- Guards the tip of a mower's blade where it sweeps out beyond the side of the deck.
- Datum: the blade's axis, and heights from the blade's underside.
- Blade: tip radius 274 mm, 4 mm thick, 3,100 rpm.
- Deck skirt: outer face 247 mm from the axis, with an opening 280 mm long for the tip. The skirt ends 6 mm below the blade, and the guard must reach as low.
- A flat roof closes the bay; its underside is 11 mm above the blade's underside.
- The rubber track's inner edge is 290 mm from the axis.
- Stones strike it from inside; wet grass.
- 800 a year.

Only 16 mm lie between the blade's tip and the track, and they must hold two gaps and a wall that stops stones. I give the wall 3 mm of S235, with its inner face at a radius of 281 mm. That leaves 7 mm to the tip and 6 mm to the track.

A curve about the blade's axis keeps the gap the same along the whole sweep. A straight-sided box would have to stand further out at its corners. The outer face, at a radius of 284 mm, meets the skirt's outer face at both ends of the opening, so the guard runs on without a step.

The height is 17 mm, from 6 mm below the blade up to the roof.

The part is a plain strip about 292 mm long. The laser cuts it, and the rolls curve it through 59 degrees without any tool of its own.

The model, in FreeCAD:

```python
"""Bay wall, about the blade's axis and toward +y. Its outer face runs on from the ends of the skirt's cut-out.

z = 0 is the wall's lower edge, 6 below the blade's underside.
"""

import math

import FreeCAD as App
import Part
from FreeCAD import Vector

THIN = 2
PLATE = 3
DECK_Y = 247
DECK_SKIRT = 122
GUARD_R, GUARD_TOP = 281, 141  # the wall's inner radius, and the top of the roof; this height and DECK_SKIRT are from the ground, with the deck fully raised


def polar(r, degrees):
    return Vector(r * math.cos(math.radians(degrees)), r * math.sin(math.radians(degrees)), 0)


BAY_HALF = math.sqrt((GUARD_R + PLATE) ** 2 - DECK_Y ** 2)

outer = GUARD_R + PLATE
half = math.degrees(math.asin(BAY_HALF / outer))
a, b, c, d = polar(GUARD_R, 90 - half), polar(outer, 90 - half), polar(outer, 90 + half), polar(GUARD_R, 90 + half)
profile = Part.Wire([
    Part.LineSegment(a, b).toShape(),
    Part.Arc(b, Vector(0, outer, 0), c).toShape(),
    Part.LineSegment(c, d).toShape(),
    Part.Arc(d, Vector(0, GUARD_R, 0), a).toShape(),
])
wall = Part.Face(profile).extrude(Vector(0, 0, GUARD_TOP - THIN - DECK_SKIRT))

result = wall
Part.show(result)
```
